- Carries two push-in tube fittings on top of an air valve and joins each to its outlet.
- Datum: centre of the body's top face, 50 (x) by 16 (y) mm. Outlets, 3.2 by 6.8, lie at x = ±7. An 8 x 1 mm O-ring is to seal each.
- Two posts, 5 mm wide and 6.6 high with M3 threads, stand at (−18.3, −2) and (18.3, 2).
- The fittings stand at x = ±7.6. Their stems are 11.85 mm wide and 6 long, with an O-ring 2.6 to 4.6 mm below the stem's top that needs a 12 mm bore.
- A 1 mm plate lies on the block and holds the fittings by their necks. Its screws enter the posts. Its 10.4 mm slots open towards −y at x = 7.6 and +y at x = −7.6.
- For service, a screwdriver prises the fittings out.
- 7 bar at most, 0 to 45 °C; 200,000 a year.

Two sockets of 12 mm, 6 mm deep, take the stems. Each mouth widens by 0.35 mm a side above the seal's place, so the O-ring slides in uncut.

Below each socket a 6.8 mm way leads down to the outlet. The seat for the lower O-ring is 0.72 mm deep, a squeeze of 28%. The ring is centred on the fitting, 0.6 mm off the outlet, and still surrounds it.

The sockets leave side walls of about 1.5 mm. At 7 bar their hoop stress is 0.7 x 12 / (2 x 1.5) = 2.8 MPa, small for glass-filled PBT. Two blind cores between the sockets remove the thick corners, which would sink.

Holes of 5.2 mm fit over the posts and locate the block. They are 0.1 mm deeper than the posts, so the screws clamp the 1.4 mm of plastic above and hold the block down.

Notches 3.3 mm wide admit the screwdriver. Injection moulding cores every seat and hole to size, with no cutting afterwards.

The part in CadQuery (millimetres):

```python
"""Port block."""

import cadquery as cq

DRAFT = 0.6
EDGE = 0.4
BODY_L, BODY_W, BODY_H = 50, 16, 23
END = BODY_L / 2
POST_D, POST_H = 5, 6.6
CAP_H = 24
FACE_GLAND = 0.72
BLOCK_TOP, PLATE_T, PORT_X, DECK_L, DECK_W = 31.1, 1, 7.6, BODY_L - 0.4, BODY_W - 0.3
BLOCK_HALF = [(-21.6, -6.8, 0.8), (-15.9, -6.8, 0.5), (-15.3, -7.5, 0.5), (15.7, -7.5, 0.8), (15.7, -2.6, 3), (21.6, -2.6, 0.8)]
BLOCK_PLAN = BLOCK_HALF + [(-x, -y, r) for x, y, r in BLOCK_HALF]
PLATE_SCREWS, PLATE_HOLE = [(-18.3, -2), (18.3, 2)], 3.4
BLOCK_CORES = [(0, -4.9), (0, 4.9)]
SOCKET_D, SOCKET_DEPTH, FORK_W = 12, 6, 10.4


def turned(profile):
    """A solid of revolution about Z from (radius, height) corners."""
    return cq.Workplane("XZ").polyline(profile).close().revolve(360, (0, 0, 0), (0, 1, 0))


def rounded(corners):
    """A flat outline from (x, y, radius) corners."""
    points = [c[:2] for c in corners]
    outline = cq.Sketch().polygon(points + points[:1])
    for x, y, radius in corners:
        outline = outline.vertices(cq.selectors.NearestToPointSelector((x, y, 0))).fillet(radius).reset()
    return outline


def post(play=0):
    r = POST_D / 2 + play
    return turned([(0, 0), (r + EDGE, 0), (r, EDGE), (r - 0.12, POST_H + play), (0, POST_H + play)])


height, deck, ports = BLOCK_TOP - BODY_H, CAP_H - BODY_H, [(-PORT_X, 0), (PORT_X, 0)]
r, floor = SOCKET_D / 2, height - SOCKET_DEPTH
socket = turned([(0, 0), (5.05, 0), (5.05, FACE_GLAND), (3.4, FACE_GLAND), (3.4, floor), (r, floor), (r, height - 2.2), (r + 0.35, height - 1.4),
                 (r + 0.4, height + PLATE_T), (0, height + PLATE_T)])

block = (
    cq.Workplane("XY", origin=(0, 0, deck))
    .placeSketch(rounded(BLOCK_PLAN))
    .extrude(height - deck + PLATE_T, taper=DRAFT)
)

# leaves a lug in the mouth of each fork of the plate
lugs = (
    cq.Workplane("XY", origin=(0, 0, height))
    .pushPoints([(PORT_X, -BODY_W / 2), (-PORT_X, BODY_W / 2)])
    .rect(FORK_W - 0.4, 6.4)
    .extrude(PLATE_T)
)
plate = cq.Workplane("XY", origin=(0, 0, height)).rect(BODY_L, BODY_W).extrude(PLATE_T).cut(lugs)
block = block.cut(plate)

block = block.union(cq.Workplane("XY").rect(DECK_L, 2 * DECK_W).extrude(deck))
foot = cq.selectors.BoxSelector((-END + 2, -BODY_W / 2, deck - 0.1), (END - 2, BODY_W / 2, deck + 0.1), boundingbox=True)
block = block.edges(foot).fillet(EDGE)

# the deck's sides, bevelled up into the blend
side = (
    cq.Workplane("YZ")
    .polyline([(DECK_W / 2, 0), (DECK_W, 0), (DECK_W, 2 * deck), (DECK_W / 2 - 0.3, 2 * deck), (DECK_W / 2 - 0.3, deck + 0.05), (DECK_W / 2, deck - 0.25)])
    .close()
    .extrude(END, both=True)
)
block = block.cut(side).cut(side.mirror("XZ"))

for x, y in ports:
    block = block.cut(socket.translate((x, y, 0)))

# notches for prising the fittings out
block = block.cut(cq.Workplane("XY", origin=(0, 0, height)).pushPoints(ports).box(3.3, BODY_W, 2.6))

# panels of the port letters
block = block.cut(cq.Workplane("XY", origin=(0, 0, deck)).pushPoints([(-20.6, 5.2), (20.6, -5.2)]).box(2.8, 2.8, 0.3))

core = turned([(0, 0), (1.4, 0), (1.25, POST_H), (0, POST_H)])
for x, y in BLOCK_CORES:
    block = block.cut(core.translate((x, y, 0)))

for x, y in PLATE_SCREWS:
    block = block.cut(post(0.1).translate((x, y, 0)))
block = block.cut(cq.Workplane("XY").pushPoints(PLATE_SCREWS).circle(PLATE_HOLE / 2).extrude(height + PLATE_T))

result = block
```
